Up to sixteen cables, none thicker than 11 mm, cross the top of a robot cell in two layers of eight, and need holding at three places along a steel roof beam. The beam's top is 100 mm wide, with rounded edges; the middle of the cable bundle runs 153 mm above it and 40 mm to the rear of the beam's centreline, with cables 12.5 mm apart sideways and 14 mm between layers. Cables already fitted with plugs must go in from the side, a tug along the bundle can reach 200 N at one support, and 90 supports are needed a year.

A flat plate welded upright on the beam does the whole job, so this is one laser-cut piece of 6.35 mm S235, without bends, painted with the frame.

The window is 104 × 30 mm. Eight cables at 12.5 mm need 100 mm, and two layers of 11 mm cable fit its height. A 13 mm gap in one end lets each cable slip in sideways, plug and all left outside; ties then hold the bundle. The window's corners have a radius of 8 mm.

The stem is 65 mm wide and stands on the flat part of the beam, off-centre under the window. A tug of 200 N at 153 mm bends it across its thin direction: 30.6 N m over 65 × 6.35² / 6 = 437 mm³ is 70 MPa, against a yield of 235.

The model, in FreeCAD:

```python
"""Roof hanger. The origin is the middle of the cable bundle, with x to the rear and y up; the stem is welded to the beam's top at y = -reach."""

import FreeCAD as App
import Part
from FreeCAD import Vector
from math import acos, sin, tan

MEDIUM = 6.35
POST = 100
ROOF_Z = 2245
PLUG_BLOCK_Z = (130, 2498)


def outline(corners):
    """A face through corners (x, y) or (x, y, radius)."""
    edges, ends = [], []
    arcs = []
    for before, corner, after in zip(corners[-1:] + corners[:-1], corners, corners[1:] + corners[:1]):
        p, radius = Vector(corner[0], corner[1], 0), corner[2] if len(corner) > 2 else 0
        if not radius:
            ends.append((p, p))
            arcs.append(None)
            continue
        a = (Vector(before[0], before[1], 0) - p).normalize()
        b = (Vector(after[0], after[1], 0) - p).normalize()
        half = acos(max(-1, min(1, a.dot(b)))) / 2
        start, end = p + a * (radius / tan(half)), p + b * (radius / tan(half))
        middle = p + (a + b).normalize() * (radius / sin(half) - radius)
        ends.append((start, end))
        arcs.append(Part.Arc(start, middle, end).toShape())
    for arc, p, q in zip(arcs, ends, ends[1:] + ends[:1]):
        if arc:
            edges.append(arc)
        if (p[1] - q[0]).Length > 1e-6:
            edges.append(Part.LineSegment(p[1], q[0]).toShape())
    return Part.Face(Part.Wire(edges))


def rectangle(x0, x1, y0, y1, radius=0):
    return [(x0, y0, radius), (x1, y0, radius), (x1, y1, radius), (x0, y1, radius)]


def slab(corners, z0, z1):
    """Extrudes an outline between two heights."""
    return outline(corners).extrude(Vector(0, 0, z1 - z0)).translated(Vector(0, 0, z0))


reach = PLUG_BLOCK_Z[1] - ROOF_Z - POST

part = slab([(-70, -reach), (-5, -reach), (-5, -27, 6), (62, -27, 10), (62, 27, 10), (-70, 27, 10)], 0, MEDIUM)
part = part.cut(slab(rectangle(-52, 52, -15, 15, 8), 0, MEDIUM))
part = part.cut(slab(rectangle(50, 63, -6.5, 6.5), 0, MEDIUM))

result = part.removeSplitter()
Part.show(result)
```
